The hollow waist drive of a robot needs a double gear that passes the motor's motion to three crank wheels, while a cable tube runs through its middle. Heights are from the reducer's output face, up positive; the waist axis is the centre.

- Motor pinion: 28 teeth, module 2.5, 175 mm from the axis, teeth from 24 to 51 mm.
- Crank wheels: three, 45 teeth, module 2, 123 mm from the axis, teeth from -20 to -4 mm.
- All teeth are 20° involutes.
- Ball bearings 120 x 150 x 16 mm, with undersides at -39 and 54 mm. The lower one stands on a flat floor, which reaches in to the tube and turns with it.
- The tube is 108 mm across and turns at another speed.
- Room round the large teeth: radius 150 mm, up to 53 mm.
- Peak torque 230 N m at up to 700 rpm, both ways, in grease.

Yearly need: 200.

The centre distances fix the teeth: 2 x 175 / 2.5 - 28 = 112, and 2 x 123 / 2 - 45 = 78. I make both rims in one piece, so no key or press fit lies between them.

16MnCr5 is turned from hollow bar, hobbed on one arbor and carburised for hard flanks on a tough core. The bearing seats are ground afterwards.

The large rim is 285 mm across and 19 mm wide. At peak it carries 230 / 0.14 = 1.6 kN. The small rim is 160 mm across and 18 mm wide, so it covers the crank wheels' 16 mm with 1 mm over at each end.

Between the rims I leave 34 mm. A hob 63 mm across needs 31.5 mm beyond the end of the small teeth before it would touch the large rim. The neck there is 148 mm, below the small teeth's root of 151 mm.

The bore of 110 mm clears the tube by 1 mm all round. Shoulders of 129 mm locate the bearings' inner rings.

The gear's lower end is flush with the lower bearing's underside at -39 mm. On a floor that is flat right in to the tube, gear and inner ring would have no gap, and would rub at up to 700 rpm. I therefore ask the reducer's designer to sink that floor by 1 mm within a circle of 135 mm, which ends between the bearing's two rings. Then only the outer ring stands on it, and gear and inner ring turn 1 mm clear.

The part in build123d (millimetres):

```python
"""Centre gear."""

import math
from collections import namedtuple
from build123d import *

LEAD_IN = 1
GEAR_ROOM_H = 53
DECK_SCREW_ANGLES = (24, 38, 110, 124, 214, 230, 246, 262, 278, 294, 310, 326)
TUBE_OD = 108
GEAR_BEARING = (120, 150, 16)  # 6824, with C3 clearance
GEAR_GRIP = 0.015
Reducer = namedtuple("Reducer", "name length flange_d flange pilot tail out_d head back race pcd count screw notch outputs module sun wheel gears pins kg")
WAIST = Reducer("Waist", 125, 504, (15, 50), 440, 396, 410, 34, 125, (330, 376, 20), 480, 20, 12, 40,
                [(16, 380, DECK_SCREW_ANGLES)], 2, 78, 45, (4, 20), 60, 80)
WAIST_MODULE = 2.5
WAIST_WHEEL = 112
WAIST_TEETH_Z = (31, 50)
BACKLASH = 0.15


def polar(r, angle, about=(0, 0)):
    return about[0] + r * math.cos(math.radians(angle)), about[1] + r * math.sin(math.radians(angle))


def up(z):
    return Pos(0, 0, z)


def disc(r, x=0, y=0):
    return Face(Wire.make_circle(r, Plane((x, y, 0))))


def prism(face, low, high):
    return Solid.extrude(up(low) * face, (0, 0, high - low))


Turned = namedtuple("Turned", "start outer inner nose funnel lean", defaults=[(), 0, 0, 0])


def contour(shape, inside=False):
    """The (radius, Z) points along one side of a turned piece, with a lead-in chamfer on every free edge."""
    steps = (shape.inner or [(0, shape.outer[-1][1])]) if inside else shape.outer
    sign, start, points = -1 if inside else 1, shape.start, []
    sizes = [-math.inf, *(sign * d / 2 for d, _ in steps), -math.inf]
    groove = [0 < k <= len(steps) and sizes[k - 1] > sizes[k] < sizes[k + 1] for k in range(len(sizes))]
    for k, (d, end) in enumerate(steps, 1):
        sharp = lambda n: groove[n] or not d or sizes[k] - sizes[n] < 2 or (inside and d < 25 and 0 < n <= len(steps))  # so is a screw's hole under a floor
        first, last = (0 if sharp(n) else LEAD_IN / (2 if end - start < 4 else 1) for n in (k - 1, k + 1))
        if shape.nose and not inside and sizes[k] == max(sizes):
            last = 0
        if shape.funnel and inside and k == len(steps):
            last = shape.funnel
        if shape.lean and k > 1 and 0 < (rise := (d - steps[k - 2][0]) / 2) < 2:
            start += rise / math.tan(math.radians(shape.lean))
        points += [(d / 2 - sign * first, start)] * bool(first) + [(d / 2, start + first), (d / 2, end - last)] + [(d / 2 - sign * last, end)] * bool(last)
        start = end
    return points


def revolved(*points, nose=0):
    with BuildPart() as solid:
        with BuildSketch(Plane.XZ) as section:
            Polygon(*points, align=None)
            if nose:
                fillet(section.vertices().group_by(Axis.X)[-1].sort_by(Axis.Y)[-1], nose)
        revolve(axis=Axis.Z)
    return solid.part


def turned(shape):
    return revolved(*contour(shape), *contour(shape, inside=True)[::-1], nose=shape.nose)


def gear_face(module, teeth):
    """Involute teeth of 20 degrees, one of them centred on +X."""
    pitch_r = module * teeth / 2
    base, root, tip = pitch_r * math.cos(math.radians(20)), pitch_r - 1.25 * module, pitch_r + module
    involute = lambda r: math.degrees(math.tan(a := math.acos(min(base / r, 1))) - a)
    half = lambda r: 90 / teeth - math.degrees(BACKLASH / 2 / pitch_r) + involute(pitch_r) - involute(r)
    foot = max(base, root)
    radii, edges = (foot, (foot + tip) / 2, tip), []
    for k in range(teeth):
        middle, following = 360 * k / teeth, 360 * (k + 1) / teeth
        for side in (-1, 1):
            edges.append(Edge.make_three_point_arc(*[polar(r, middle + side * half(r)) for r in radii]))
            if foot > root:
                edges.append(Edge.make_line(*[polar(r, middle + side * half(foot)) for r in (root, foot)]))
        edges.append(Edge.make_line(polar(tip, middle - half(tip)), polar(tip, middle + half(tip))))
        edges.append(Edge.make_line(polar(root, middle + half(foot)), polar(root, following - half(foot))))
    return Face(Wire(edges))


def tooth_gaps(module, teeth, low, high):
    return prism(disc(module * (teeth / 2 + 2)), low, high) - prism(gear_face(module, teeth), low - 1, high + 1)


GEAR_SEATS = (-WAIST.gears[1] - 3 - GEAR_BEARING[2], GEAR_ROOM_H + 1)  # undersides of the centre gear's two bearings
SUN_Z = (-WAIST.gears[1] - 1, 1 - WAIST.gears[0])
CENTRE_GEAR = Turned(GEAR_SEATS[0], [(GEAR_BEARING[0] + GEAR_GRIP, SUN_Z[0] - 2), (129, SUN_Z[0]), (WAIST.module * (WAIST.sun + 2), SUN_Z[1]), (148, WAIST_TEETH_Z[0]),
                                     (WAIST_MODULE * (WAIST_WHEEL + 2), WAIST_TEETH_Z[1]), (129, GEAR_SEATS[1]), (GEAR_BEARING[0] + GEAR_GRIP, GEAR_SEATS[1] + GEAR_BEARING[2])],
                     [(TUBE_OD + 2, GEAR_SEATS[1] + GEAR_BEARING[2])])

with BuildPart() as gear:
    add(turned(CENTRE_GEAR))
    add([tooth_gaps(WAIST.module, WAIST.sun, *SUN_Z), tooth_gaps(WAIST_MODULE, WAIST_WHEEL, *WAIST_TEETH_Z)], mode=Mode.SUBTRACT)

result = gear.part
```
